Middle bone of a prosthetic index or middle finger; 200 a year.
- Datum: middle joint's axis; X to the fingertip, Z out of the back. End joint's axis at X 37.
- First segment: tongue 6.6 mm wide, 6.6 mm radius, under a beak sloping 22°. Swing -6 to 110°; underside cut to 35°.
- Fingertip: tongue 5.2 mm wide, 5.1 mm radius, under a beak sloping 16°. Swing 0 to 65°; underside cut to 57.5°.
- Pins of 6 and 5 mm enter from one side only, reaching 6.8 and 5.4 mm past the mid-plane. Each has a spring barb 2 mm wide, standing 0.5 mm out of its hole, and a key 2 mm wide on its head. This part holds them still.
- A 0.7 mm cord passes below, from a lip at X -9, Z -6.3; a 1.5 mm elastic passes above.
- 25 N backwards on the fingertip: 1.5 N m at the middle joint.
- Next finger's side: 12 mm from the centreline. Sweat and rinsing.

Since this part has to hold both pins, it is forked at both ends and the neighbours' tongues turn between its ears. The gaps are 7.2 and 5.8 mm, 0.3 mm free on each side of the tongues.

The pin holes are 6.2 and 5.2 mm and end blind, so the far side of the finger stays closed. Each hole has a keyway for the head and a pocket for the barb. A groove open to the palm side lets a wire press the barb in again.

The two shoulders beside the first gap slope 16°, 6° less than the first segment's beak, so they meet it flat at -6° and take the 1.5 N m when the finger is bent back. The underside is bevelled to 35° at one end and 57.5° at the other, which with the neighbours' bevels gives 110° and 65°.

The cord runs over lips of 3 mm radius in a channel 2.1 mm high. Nylon 12 printed from powder forms these inner ways without supports. It is printed on its side, so the layers don't lie across the ears.

The part in CadQuery (millimetres):

```python
"""Long second segment."""

import math
import cadquery as cq

SIDE_PLAY = 0.3  # each side of a tongue
PIN_PLAY = 0.2  # a bore that holds its pin
BARB = 0.5  # a snap's catch
CATCH_PLAY = 0.2  # before and behind a catch
LEAD_IN = 0.3
TENDON_BORE = 2.1
LIP = 3  # radius of the lips that a tendon slides over
ELASTIC_BORE = 2
GROOVE = 2.2


class Hinge:
    def __init__(self, flex, ear, tongue, reach, pin, head, blind, inlet, outlet, elastic):
        self.flex, self.ear, self.tongue, self.reach = flex, ear, tongue, reach
        self.pin, self.head, self.blind = pin, head, blind
        self.inlet, self.outlet, self.elastic = inlet, outlet, elastic


JOINT_PIN = (6, 7.7, 6.8)
MIDDLE = Hinge(110, 5.5, 6.6, 8.2, *JOINT_PIN, (-9, -6.3), (9, -6.3), 5.6)
END = Hinge(65, 4.5, 5.2, 6.4, 5, 6.7, 5.4, (-8, -4.9), (6.2, -4.3), 4.8)
BEAK_SLOPE = 16
FORK_CORNER = 2.4
BARB_AT = 2.7
BARB_POCKET = 3  # width of the barb's pocket in the fork
RELEASE, RELEASE_FROM, RELEASE_TO = 1.3, 8, 3  # a groove in the fork, open to the palm side: a pointed 1.2 wire slid up it holds the square barb in
KEY, KEY_WIDTH, KEY_LENGTH = 1, 2, 1  # the key on a pin's head


def polar(radius, angle):
    return radius * math.cos(math.radians(angle)), radius * math.sin(math.radians(angle))


def rod(a, b, diameter):
    a, b = cq.Vector(a), cq.Vector(b)
    return cq.Workplane(obj=cq.Solid.makeCylinder(diameter / 2, (b - a).Length, a, b - a))


def backward(tool):
    return tool.mirror("YZ")


def rim_point(row, angle):
    x, half, above, below = row
    c, s = polar(1, angle)
    power = 2.3
    r = (abs(c) ** power + abs(s) ** power) ** (-1 / power)
    return cq.Vector(x, half * r * c, (below if s < 0 else above) * r * s)


def even(rows, count):
    """Sections at even steps, on curves that pass through the given ones and never overshoot them."""
    rates = [[(v - u) / (b[0] - a[0]) for u, v in zip(a, b)] for a, b in zip(rows, rows[1:])]
    slopes = [rates[0], *([2 * p * q / (p + q) if p * q > 0 else 0 for p, q in zip(a, b)] for a, b in zip(rates, rates[1:])), rates[-1]]
    for i in range(count):
        x = rows[0][0] + (rows[-1][0] - rows[0][0]) * i / (count - 1)
        k = sum(row[0] < x for row in rows[1:-1])
        step = rows[k + 1][0] - rows[k][0]
        t = (x - rows[k][0]) / step
        yield [a + (b - a) * t * t * (3 - 2 * t) + step * t * (1 - t) * (p * (1 - t) - q * t) for a, b, p, q in zip(rows[k], rows[k + 1], slopes[k], slopes[k + 1])]


def lofted(rows, count, sections):
    """A smooth body through shell sections."""
    rims = [[rim_point(row, 360 * k / count - 90) for k in range(count)] for row in even(rows, sections)]
    wires = [cq.Wire.assembleEdges([cq.Edge.makeSpline(rim, periodic=True, parameters=list(range(count + 1)))]) for rim in rims]
    return cq.Workplane(obj=cq.Solid.makeLoft(wires))


def bone(rows):
    """A digit's body through sections: x, half width, height above and below the axis."""
    return lofted(rows, 16, 5)


def mitre(h):
    return 90 - h.flex / 2


def lip(centre, along=0):
    """The centre of one of a tendon's lips, at a joint that lies so far along the segment."""
    return cq.Vector(along + centre[0], centre[1])


def lip_tops(rear, front, height):
    """The ends of a straight that lies so high over two lips."""
    way = (front - rear).normalized()
    rise = cq.Vector(-way.y, way.x) * (LIP + height)
    return rear + rise, front + rise


def tendon_channel(rear, front):
    """A tendon's way through a segment, from its roof down to the line between the lips' centres."""
    roof = LIP + TENDON_BORE
    a, b = lip_tops(rear, front, TENDON_BORE)
    return (
        cq.Workplane("XZ")
        .moveTo(rear.x - roof, rear.y)
        .threePointArc(rear + cq.Vector(*polar(roof, 135)), (a.x, a.y))
        .lineTo(b.x, b.y)
        .threePointArc(front + cq.Vector(*polar(roof, 45)), (front.x + roof, front.y))
        .lineTo(front.x, front.y)
        .lineTo(rear.x, rear.y)
        .close()
        .extrude(GROOVE / 2, both=True)
    )


def tendon_floor(rear, front, width):
    """The floor under a tendon, which runs out over a round lip at each end."""
    middle, way = (rear + front) * 0.5, front - rear
    return (
        cq.Workplane("XZ")
        .center(middle.x, middle.y)
        .slot2D(way.Length + 2 * LIP, 2 * LIP, math.degrees(math.atan2(way.y, way.x)))
        .extrude(width, both=True)
    )


def seam(h, along):
    (x, z), (dx, dz) = polar(h.ear, 90 + BEAK_SLOPE), polar(along, BEAK_SLOPE)
    return x + dx, z + dz


def pin_seat(h):
    """Blind bore with a lead-in and a keyway: the pin goes home only with its key there, and its barb is then in the pocket behind, where the release groove meets it"""
    r, floor, keyway = (h.pin + PIN_PLAY) / 2, -h.blind - CATCH_PLAY, h.head - KEY_LENGTH - CATCH_PLAY
    pocket = h.head - BARB_AT + CATCH_PLAY - h.tongue / 2
    side = (False, False, True)
    bore = (
        cq.Workplane("XY")
        .polyline([(0, floor), (r, floor), (r, h.head - LEAD_IN), (r + LEAD_IN, h.head + 0.2), (r + LEAD_IN, h.head + 3), (0, h.head + 3)])
        .close()
        .revolve(360, (0, 0, 0), (0, 1, 0))
    )
    barb = cq.Workplane("XY", origin=(0, h.tongue / 2, 0)).box(r + BARB + 0.2, pocket, BARB_POCKET, centered=side)
    release = cq.Workplane("XY", origin=(r - 0.1, h.tongue / 2, (RELEASE_TO - RELEASE_FROM) / 2)).box(RELEASE, pocket, RELEASE_FROM + RELEASE_TO, centered=side)
    key = cq.Workplane("XY", origin=(0, keyway, 0)).box(h.pin / 2 + KEY + CATCH_PLAY, h.head + 3 - keyway, KEY_WIDTH + 2 * CATCH_PLAY, centered=side)
    return bore.union(barb).union(release).union(key)


def fork_cut(h, lips=None):
    """Two round ears, the seat of the beak above them and the mitre below. With lips, the tendon's channel starts here, and its rear lip stands forward between the ears."""
    cut = cq.Workplane("XY").box(2 * h.reach, h.tongue + 2 * SIDE_PLAY, 30).edges("|Z and >X").fillet(FORK_CORNER)
    if lips:
        cut = cut.union(tendon_channel(*lips)).cut(tendon_floor(*lips, h.tongue))
    ears = (
        cq.Workplane("XZ")
        .moveTo(-22, -16)
        .lineTo(*polar(24, -mitre(h)))
        .lineTo(*polar(h.ear, -mitre(h)))
        .threePointArc((-h.ear, 0), seam(h, 0))
        .lineTo(*seam(h, 24))
        .lineTo(-22, 16)
        .close()
        .extrude(12, both=True)
    )
    return cut.union(ears).union(pin_seat(h))


length = 37

segment = (
    bone([(-7, 9.1, 8.2, 8.4), (3, 9.5, 8.5, 8.8), (length / 2, 8.7, 8, 8.3), (length - 4, 7.6, 7.1, 7.1), (length + 6, 6.7, 6.5, 6.4)])
    .cut(fork_cut(MIDDLE, (lip(MIDDLE.outlet), lip(END.inlet, length))))
    .cut(backward(fork_cut(END)).translate((length, 0, 0)))
    .cut(rod((6, 0, MIDDLE.elastic), (length - 4, 0, END.elastic), ELASTIC_BORE))
)

result = segment
```
